Needed: a soft plug in the nose of a steel stop bolt, to absorb the blow before steel meets steel.

The bolt has a blind seat, 7 mm in diameter and 15.6 mm deep from its nose. A groove 8 mm in diameter and 2 mm wide starts 0.3 mm above the seat's floor. A moving slide brings 0.12 J at each stop, while throttled air adds up to 20 N of net push. The plug must absorb that within 5 mm of travel and then go wholly below the nose, because the steel sets the final position. The weakest push that has to close it is 105 N; the strongest, 440 N, is borne by the steel. It goes in by hand, with grease about, and mustn't creep out under repeated blows. Each slide has two, so 6,000 a year.

Rubber hardly changes volume, so a plug that filled its seat could never go flush. This one has a slim shank, about 5 mm in diameter, in the 7 mm seat, and fills only 80% of it. The rest is room to bulge.

It is 20 mm long and so stands 4.4 mm proud. In TPU of 85 Shore A I expect it to close under 97 N, inside the 105 N available; that is to be tested. It then takes about 97 × 0.0044 / 2 = 0.21 J, which the blow's 0.12 J and the air's 20 × 0.0044 = 0.09 J just use up.

At the bottom a barb 7.8 mm across snaps into the groove. A flat on one side of this wider foot, 3.2 mm from the axis, lets trapped air out of the blind seat as the plug goes in. The flat also gives the mould a place for its gate, away from the striking face.

The model, in FreeCAD:

```python
"""Adjuster bumper."""

import FreeCAD as App
import Part
from FreeCAD import Vector

STEM_D, BARB_D, BARB_L = 6.8, 7.8, 2.1
BUFFER_D = 5
BUFFER_L = 20
BUFFER_FOOT_L = 4
VENT_AT = 3.2


def turned(outline):
    """The half section of a round piece, from (diameter, z) corners."""
    points = [Vector(d / 2, 0, z) for d, z in outline]
    return Part.Face(Part.makePolygon(points + points[:1]))


def barb(z):
    """A bumper's foot from its end at z up to its stem, as (diameter, z) corners."""
    return [(0, z), (STEM_D - 0.2, z), (BARB_D, z + 1), (BARB_D, z + BARB_L), (STEM_D, z + BARB_L)]


section = turned([*barb(0), (STEM_D, BUFFER_FOOT_L), (BUFFER_D + 0.3, BUFFER_FOOT_L + 1), (BUFFER_D, BUFFER_L), (0, BUFFER_L)])
bumper = section.revolve(Vector(0, 0, 0), Vector(0, 0, 1), 360)

top_edges = [e for e in bumper.Edges if e.CenterOfMass.z > BUFFER_L - 0.001]
bumper = bumper.makeFillet(0.8, top_edges)

vent = Part.makeBox(2 * BARB_D, BARB_D, BUFFER_L + 2, Vector(-BARB_D, -VENT_AT - BARB_D, -1))
bumper = bumper.cut(vent)

result = bumper
Part.show(result)
```
